Frame of a force-compensation weighing cell. Points are x/y/z in mm: from the midplane, rearward from the pivot strips' seat, above the base.

- Base: M4 screws from below at 0/12/0 and 0/68/0.
- Two guides: seats at z -3.5 and 74.5, M3 at x ±7 and ±15, y 91. Their hinges lie at y 84.
- The upper guide's left and right hinges need separate height trim, under 0.1 mm per screw turn.
- Pivot strips: M3 at ±15/0/56.
- Magnet pot, 39 mm wide: seat 0/55/12, 8 mm spigot, M3 screws at ±8/50.
- Lever tail, 3 x 6 mm: passes to y 107 at z 44, between optics at y 91, 4.7 mm in diameter from x -20 and 7.9 mm from x 20. Stop plate: M3 at ±12/104/44.
- Calibration plates: on x ±20, M3 at y 18 and 40, z 59.
- Sensor board: M3 at 20/95/31 and 20/18/6.
- Reached from above: the lever's balance screw, with a 5 mm stem, at 0/14, and its coil screw, with a 5.6 mm head, at 0/55.
- Assembly jig: 3 mm pins at -20/95/31 and -20/18/6 hold the frame while the flexures are screwed on.
- Guide forces: 20 N.
- Lever and flexures are aluminium; 5 to 40 °C.
- 3,000 a year.

All seats must keep their places relative to one another, so the frame is one piece, milled from 6061-T6. It expands like the aluminium lever and flexures, and warmth leaves the lever's proportions alone.

Seen from the side it is a C, 40 mm wide. A 12 mm shelf carries the magnet, a 12 mm bridge holds the pivots, and an 18 mm column joins them. The large inside corners have 8.5 mm radii, so a 16 mm cutter can follow the outline. A reamed 8 mm hole centres the magnet, and a 14 mm tunnel lets the lever's tail through the column.

For the trim, wire cuts divide the column's top into two tongues, 7 mm thick, each on a web 1 mm thick. A push and a pull screw tilt each tongue. They act 19.5 mm from the web and the guide's hinge lies 3 mm from it, so one M3 turn moves the hinge 0.5 x 3 / 19.5 = 0.08 mm.

CAD program (CadQuery, mm):

```python
"""Chassis: the frame. Here y is 228 mm and z 33 mm greater than in the brief."""

from math import copysign
import cadquery as cq

M3 = 3
M4 = 4
CLEAR_M3 = 3.4
PITCH = {M3: 0.5, M4: 0.7}
CELL_X = 20
JIG_PIN = 3
COLUMN_Y = (314, 332)
CELL_Z = 29.5
CELL_TOP = 107.5
COLUMN_MID = sum(COLUMN_Y) / 2
GUIDE_HINGES = (223, 312)
GUIDE_END = 324
GUIDE_SCREWS = [(x, GUIDE_END - 5) for x in (15, 7, -7, -15)]
TONGUE_T = 7
TONGUE_WEB = (307.5, 310.5)
WEB_Z = (106, 107)
TONGUE_X = 2
TRIM_Y = 328.5
TRIM_Z = 97
PUSH_SCREWS, PULL_SCREWS = [(7, TRIM_Y), (-7, TRIM_Y)], [(15, TRIM_Y), (-15, TRIM_Y)]
PIVOT_Y = 228
POISE_Y = 242
COIL_Y = 283
FLAG_Y = 319
LEVER_Z = 74
LEVER_T = 6
PIVOT_X = 15
PIVOT_Z = 83
LEVER_MID = LEVER_Z + LEVER_T / 2
HANGER_Z = 2 * PIVOT_Z - LEVER_MID  # the pivot strips' screws
SEAT_Z, SHELF_Z, BRIDGE_Z, BRIDGE_TOP, THROAT_R = 33, 45, 86, 98, 8.5
BRIDGE_MID = (BRIDGE_Z + BRIDGE_TOP) / 2
CELL_SCREWS, YOKE_SCREWS = [(0, 240), (0, 296)], [(8, -5), (-8, -5)]
YOKE_SPIGOT = 8
TUNNEL_D = 14
DRIVER_D = 7
OPTIC_D = 4.7
SPACER_D = 7.9
STOP_SCREWS = [(12, LEVER_MID), (-12, LEVER_MID)]
SENSOR_SCREWS = [(COLUMN_MID, 64), (246, 39)]
CHEEK_SCREWS = [(246, BRIDGE_MID), (268, BRIDGE_MID)]
DRILL, TAP, REAM = "drill", "tap", "ream"


def level(z):
    return cq.Workplane("XY", origin=(0, 0, z))


def across(y):
    """Sketches in x and z; depth runs toward the front."""
    return cq.Workplane("XZ", origin=(0, y, 0))


def side(x):
    return cq.Workplane("YZ", origin=(x, 0, 0))


def profile(corners):
    """A full-width solid through corners (y, z) or (y, z, radius)."""
    solid = side(-CELL_X).polyline([c[:2] for c in corners]).close().extrude(2 * CELL_X)
    for y, z, r in (c for c in corners if len(c) == 3):
        solid = solid.edges(cq.selectors.NearestToPointSelector((0, y, z))).fillet(r)
    return solid


def holes(plane, places, d, depth):
    return plane.pushPoints(places).circle(d / 2).extrude(depth)


def drilled(blank, table):
    """Holes from rows of (kind, plane, places, diameter, depth); the tap drill goes three pitches deeper."""
    for kind, plane, places, d, depth in table:
        blank = blank.cut(holes(plane, places, d, depth))
        if kind == TAP:
            blank = blank.cut(holes(plane, places, d - PITCH[d], depth + copysign(3 * PITCH[d], depth)))
    return blank


CHASSIS = [(PIVOT_Y + 2, SEAT_Z), (COLUMN_Y[0] - 7, SEAT_Z, THROAT_R), (COLUMN_Y[0], CELL_Z), (COLUMN_Y[1], CELL_Z),
           (COLUMN_Y[1], CELL_TOP), (COLUMN_Y[0], CELL_TOP), (GUIDE_HINGES[1], WEB_Z[1], THROAT_R), (TONGUE_WEB[0] - 4, WEB_Z[1]),
           (TONGUE_WEB[0] - 11, BRIDGE_TOP, THROAT_R), (PIVOT_Y, BRIDGE_TOP),
           (PIVOT_Y, BRIDGE_Z), (COLUMN_Y[0], BRIDGE_Z, THROAT_R), (COLUMN_Y[0], SHELF_Z, THROAT_R), (PIVOT_Y + 2, SHELF_Z)]
TONGUE_SLIT = [(TONGUE_WEB[0], TRIM_Z, 0.5), (COLUMN_Y[1] + 1, TRIM_Z), (COLUMN_Y[1] + 1, CELL_TOP - TONGUE_T),
               (TONGUE_WEB[1], CELL_TOP - TONGUE_T), (TONGUE_WEB[1], WEB_Z[0], 0.5), (TONGUE_WEB[0], WEB_Z[0], 0.5)]
CHASSIS_HOLES = [(TAP, level(CELL_Z), GUIDE_SCREWS, M3, 8), (TAP, level(CELL_TOP), GUIDE_SCREWS + PUSH_SCREWS, M3, -8),
                 (DRILL, level(CELL_TOP), PULL_SCREWS, CLEAR_M3, -9), (TAP, level(CELL_TOP), PULL_SCREWS, M3, -17.5),
                 (TAP, across(PIVOT_Y), [(PIVOT_X, HANGER_Z), (-PIVOT_X, HANGER_Z)], M3, -6),
                 (TAP, level(SEAT_Z), CELL_SCREWS, M4, 14),
                 (TAP, side(CELL_X), CHEEK_SCREWS + SENSOR_SCREWS, M3, -9), (TAP, side(-CELL_X), CHEEK_SCREWS, M3, 9),
                 (TAP, across(COLUMN_Y[1]), STOP_SCREWS, M3, 5.5), (DRILL, across(COLUMN_Y[1]), [(0, LEVER_MID)], TUNNEL_D, 28),
                 (DRILL, side(CELL_X), [(FLAG_Y, LEVER_MID)], SPACER_D + 0.1, -CELL_X),
                 (DRILL, side(-CELL_X), [(FLAG_Y, LEVER_MID)], OPTIC_D + 0.1, CELL_X),
                 (DRILL, level(SEAT_Z), [(x, COIL_Y + y) for x, y in YOKE_SCREWS], CLEAR_M3, 14),
                 (REAM, level(SEAT_Z), [(0, COIL_Y)], YOKE_SPIGOT, 17), (DRILL, level(BRIDGE_TOP), [(0, POISE_Y), (0, COIL_Y)], DRIVER_D, -15),
                 (REAM, side(-CELL_X), SENSOR_SCREWS, JIG_PIN, 8)]

tongue_slot = (
    across(COLUMN_Y[1])
    .center(0, (BRIDGE_TOP + CELL_TOP) / 2 + 1)
    .rect(2 * TONGUE_X, CELL_TOP - BRIDGE_TOP)
    .extrude(COLUMN_Y[1] - PIVOT_Y)
    .edges("|Y")
    .fillet(0.5)
)

result = drilled(profile(CHASSIS), CHASSIS_HOLES).cut(profile(TONGUE_SLIT)).cut(tongue_slot)
```
